An insect screen is lifted out of a window by hand, and needs something to hold at each lower corner, on its room side.

- The corner piece is plastic, 3.6 mm thick at this point. It has a 3 mm hole, 9.5 mm from both edges, which widens to 4.2 mm over the last 1.2 mm on the far side.
- A cord lies against that far side, so nothing may stand proud there.
- The shut window leaves 5.6 mm in front of the screen.
- A fingertip must go through, and the grip must clear the hole's centre by at least 8 mm.
- Lifting takes about 10 N at each corner, against springs.
- It may not come off in use.
- White, 40,000 a year.

A screw or a clip would need room behind the screen, and there is none. So the ring carries its own peg, pushed through the hole and hot-staked into the widened end, where it finishes flush at 4.2 mm. Moulded with that head, the peg would not go through the 3 mm hole: the head is 1.2 mm too wide, and a 3 mm shank would have no play. So it is moulded straight, 2.9 mm thick and 4.25 mm long. Beyond the hole's 2.4 mm of even width, 1.85 mm of peg is left, or 12.2 mm³, which is just enough to fill the 12.3 mm³ of the widened end. That calls for a thermoplastic that is tough and stakes well: white polycarbonate, injection moulded in one piece.

The ring is 21 mm outside with a 2.5 mm rim, which leaves a 16 mm hole for a fingertip. Its centre is 18 mm from the peg, so the hole begins 10 mm away. A tab 5 mm wide joins the two.

At 3 mm thick it leaves 2.6 mm to the shut window. The load is small: 10 N over the moulded peg's 6.6 mm² is 1.5 MPa of shear. Bending adds more: the pull acts 1.5 mm off the corner piece's face, which puts about 6 MPa in the peg, and it strains the rim to about 9 MPa. Polycarbonate yields at about 60 MPa. The edges that the finger meets on the room side are rounded to 0.7 mm.

The part in CadQuery (millimetres):

```python
"""Pull ring."""

import math

import cadquery as cq

RING_D = 21
RING_W = 2.5
RING_T = 3
RING_REACH = 18
PEG_D = 2.9  # passes the corner piece's 3 mm hole
PEG_L = 4.25  # just enough to fill the hole's widened end
TAB_W = 5


def ring_peg():  # drawn as moulded; its end is then hot-staked into the countersink under the cord
    return cq.Workplane("XY").circle(PEG_D / 2).extrude(PEG_L)


tab_r = TAB_W / 2
tab_end = RING_REACH - math.sqrt((RING_D / 2) ** 2 - tab_r**2)  # where the tab meets the ring

ring = (
    cq.Workplane("XY")
    .moveTo(-tab_r, 0)
    .threePointArc((0, -tab_r), (tab_r, 0))
    .lineTo(tab_r, tab_end)
    .threePointArc((0, RING_REACH + RING_D / 2), (-tab_r, tab_end))
    .close()
    .moveTo(0, RING_REACH)
    .circle(RING_D / 2 - RING_W)
    .extrude(-RING_T)
    .faces("<Z")
    .edges()
    .fillet(0.7)
    .union(ring_peg())
)

result = ring
```
